Where a servo's flat lead leaves the case, something must keep dust out, hold the lead when a user tugs it and stop it from kinking at the edge. The lead is a ribbon of three 1.2 mm cores, 3.6 mm wide; it passes through the middle of an opening 5.3 wide and 2.7 high in the case's end wall, which is 1.25 thick. Behind the wall the sides are open, and two ribs above and two below, each 0.9 wide, carry on the opening's height to 2.9 mm inward from the case's end face. Wall and ribs are split across the opening's height, so that the two parts close on whatever lies between them. The servo is used outdoors in dry, dusty places, and 50,000 are built a year.

The part must squeeze the lead and bend with it, so it is moulded in rubber. Outdoors, ozone in the air cracks ordinary nitrile rubber where it is stretched, as it would be round the lead and in every bend of the nose. The rubber is therefore chloroprene, which stands the weather. The slot is 3.5 x 1.05, a little smaller than the ribbon, and is stretched over it.

The neck is 5.6 x 3.0, which is 0.3 more than the opening each way. Free, the rubber above and below the slot adds up to 3.0 - 1.05 = 1.95 mm. With the case shut on the lead, 2.7 - 1.2 = 1.5 is left, so it is squeezed by 23 %. That grips the lead and closes the gap.

A 0.9 flange at each end of the 3.0 neck overlaps the opening by more than the squeeze takes up, and keeps a tug from drawing the grommet out. Outside, a tapering nose runs to 4.75 mm from the neck's end and spreads the lead's bend.

The model, in FreeCAD:

```python
"""Grommet, moulded in chloroprene rubber. Along x from the case's end face; the lead passes through its slot."""

import math

import FreeCAD as App
import Part
from FreeCAD import Vector

LOW_L = 41.0
GAP = 0.05
CORE_D = 1.2
NOTCH_W, NOTCH_H = 5.3, 2.7
LEAD_SLOT = (3 * CORE_D - 0.1, CORE_D - 0.15)  # the grommet is stretched over the lead
GROMMET_FLANGE, GROMMET_LAP, GROMMET_TIP_X, GROMMET_TIP = 0.9, 0.6, 25.3, (5.3, 2.9)
GROMMET_NECK, GROMMET_SQUEEZE = 3.0, 0.3  # closing the case squeezes its rubber by nearly a quarter, onto the lead
GROMMET_X = LOW_L / 2 + GAP


def rounded_rectangle(x, w, h, r):
    """Wire across x, centred on the axis, w along y and h along z."""
    y, z = w / 2 - r, h / 2 - r
    corners = []
    for cy, cz, start in ((y, z, 0), (-y, z, 90), (-y, -z, 180), (y, -z, 270)):
        angles = [math.radians(start + a) for a in (0, 45, 90)]
        corners.append([Vector(x, cy + r * math.cos(a), cz + r * math.sin(a)) for a in angles])
    edges = []
    for i, corner in enumerate(corners):
        edges.append(Part.Arc(*corner).toShape())
        edges.append(Part.LineSegment(corner[2], corners(i + 1) if False else corners[(i + 1) % 4][0]).toShape())
    return Part.Wire(edges)


neck_w, neck_h = NOTCH_W + GROMMET_SQUEEZE, NOTCH_H + GROMMET_SQUEEZE
flange = (neck_w + 2 * GROMMET_LAP, neck_h + 2 * GROMMET_LAP)

neck = Part.makeBox(GROMMET_NECK, neck_w, neck_h, Vector(-GROMMET_NECK, -neck_w / 2, -neck_h / 2))
flanges = [
    Part.Face(rounded_rectangle(x, *flange, GROMMET_LAP)).extrude(Vector(GROMMET_FLANGE, 0, 0))
    for x in (0, -GROMMET_NECK - GROMMET_FLANGE)
]
tip = Part.makeLoft([
    rounded_rectangle(GROMMET_FLANGE, neck_w + GROMMET_LAP, neck_h + GROMMET_LAP, GROMMET_LAP),
    rounded_rectangle(GROMMET_TIP_X - GROMMET_X, *GROMMET_TIP, GROMMET_LAP),
], True)
grommet = neck.multiFuse(flanges + [tip]).removeSplitter()

slot_x = GROMMET_TIP_X - GROMMET_X
slot_r = LEAD_SLOT[1] / 2
slot_y = LEAD_SLOT[0] / 2 - slot_r
slot = Part.Wire([
    Part.LineSegment(Vector(-slot_x, -slot_y, -slot_r), Vector(-slot_x, slot_y, -slot_r)).toShape(),
    Part.Arc(
        Vector(-slot_x, slot_y, -slot_r), Vector(-slot_x, slot_y + slot_r, 0), Vector(-slot_x, slot_y, slot_r)
    ).toShape(),
    Part.LineSegment(Vector(-slot_x, slot_y, slot_r), Vector(-slot_x, -slot_y, slot_r)).toShape(),
    Part.Arc(
        Vector(-slot_x, -slot_y, slot_r), Vector(-slot_x, -slot_y - slot_r, 0), Vector(-slot_x, -slot_y, -slot_r)
    ).toShape(),
])
grommet = grommet.cut(Part.Face(slot).extrude(Vector(2 * slot_x, 0, 0))).removeSplitter()

result = grommet
Part.show(result)
```
